- Closes a tub in a drone's tail that holds live copper bars: 68 V, 540 A for seconds. Spray and hose water must stay out.
- Datum: centre of the tub's rim, z up. The tub measures 57 × 174 mm outside, with a 2 mm wall.
- A cross member of the frame stands 2.5 mm from the tub's long side at -x, and rises 5.5 mm above the rim. The lid must pass it.
- Four ears of the tub, level with its rim, take 2.9 × 13 tapping screws at x ±21, y ±91.5.
- A foam strip, 4 mm wide and 3 mm thick, lies between rim and lid. It seals when squeezed to 2 mm, and takes a set if squeezed much further.
- An M12 membrane vent with a nut goes in the middle and levels the pressure.
- Opened by crews with a hand screwdriver.
- 1,000 a year.

Squeezing the foam by exactly a third can't be left to whoever holds the screwdriver. Each screw hole therefore stands on a 7 mm foot, 2 mm high, that stops on the tub's ear. The screws can then be done up firmly, and the foam keeps its 2 mm.

The screws are all at the short ends, 183 mm apart, and the foam pushes up along the whole rim between them. A plain 2.5 mm plate would bow there and leak. A skirt 7 mm deep down each long side stiffens it. The skirts hang 0.3 mm outside the tub, so they also centre the lid and shed water past the joint.

Glass-filled nylon is stiff and insulates over the live bars; the flame-retardant grade is there in case a terminal works loose and heats. The lid is moulded in one piece, with a 12.4 mm hole for the vent.

CAD program (build123d, mm):

```python
"""Bus lid. Its feet stop on the tub's ears when the gasket is squeezed by a third; a skirt down each long side keeps it flat.

Drawn in the axes of the drone's frame, z up: the centre of the tub's rim lies at (383, 0, 22)."""

from build123d import *

TUB_X = (354.5, 411.5)
TUB_Y = 87
TUB_TOP = 22
TUB_LID_T = 2.5
TUB_SKIRT = 7
TUB_VENT = (383, 0)
TUB_LID_SCREWS = [(x, j * (TUB_Y + 4.5)) for x in (362, 404) for j in (-1, 1)]
GASKET_GAP = 2
VENT_THREAD = 12


def outline(corners, r=0):
    """A face through corners (x, y) or (x, y, radius)."""
    corners = [(*c, r)[:3] for c in corners]
    if sum(a[0] * b[1] - a[1] * b[0] for a, b in zip(corners, corners[1:] + corners[:1])) < 0:
        corners.reverse()
    with BuildSketch(mode=Mode.PRIVATE) as face:
        Polygon(*(c[:2] for c in corners), align=None)
        for x, y, radius in corners:
            if radius:
                fillet(face.vertices().sort_by_distance((x, y, 0))[0], radius)
    return face.sketch


def plate(x0, x1, y0, y1, r=0):
    return outline([(x0, y0), (x1, y0), (x1, y1), (x0, y1)], r)


def discs(d, centres=((0, 0),)):
    with BuildSketch(mode=Mode.PRIVATE) as face:
        with Locations(*centres):
            Circle(d / 2)
    return face.sketch


def pad(sketch, z0, z1, draft=0, mode=Mode.ADD, on=Plane.XY):
    """Extrudes from z0 to z1, narrowing by the draft on the way."""
    start = Plane(on.offset(z0).origin, z_dir=on.z_dir * (z1 - z0))
    solids = [Solid.extrude(face, on.z_dir * (z1 - z0)) for face in (on.offset(z0) * sketch).faces()]
    if draft:
        solids = [solid.draft([f for f in solid.faces() if abs(f.normal_at().dot(on.z_dir)) < 0.5], start, draft) for solid in solids]
    return Compound(solids) if mode == Mode.PRIVATE else add(solids, mode=mode)


def pocket(sketch, z0, z1, draft=0, on=Plane.XY):
    return pad(sketch, z0, z1, draft, Mode.SUBTRACT, on)


TUB_LID_Z = TUB_TOP + GASKET_GAP


def tub_ears(width):
    return [outline([(x - width / 2, y / abs(y) * (TUB_Y - 1.5)), (x + width / 2, y / abs(y) * (TUB_Y - 1.5)), *((x + i * width / 2, y + y / abs(y) * width / 2, width / 2 - 0.5) for i in (1, -1))])
            for x, y in TUB_LID_SCREWS]


top, (x0, x1) = TUB_LID_Z + TUB_LID_T, TUB_X
with BuildPart() as lid:
    pad(plate(x0 - 2.1, x1 + 2.1, -TUB_Y - 1, TUB_Y + 1, 4), TUB_LID_Z, top, 1)
    for ear in tub_ears(8.5):
        pad(ear, TUB_LID_Z, top, 1)
    for a, b in ((x0 - 2.1, x0 - 0.3), (x1 + 0.3, x1 + 2.1)):
        pad(plate(a, b, 4 - TUB_Y, TUB_Y - 4), TUB_LID_Z, TUB_LID_Z - TUB_SKIRT, 1)
    pad(discs(7, TUB_LID_SCREWS), TUB_LID_Z, TUB_TOP, 1)
    pocket(discs(3.4, TUB_LID_SCREWS), top, TUB_TOP, 0.5)
    pocket(discs(VENT_THREAD + 0.4, [TUB_VENT]), top, TUB_LID_Z, 1)

result = lid.part
```
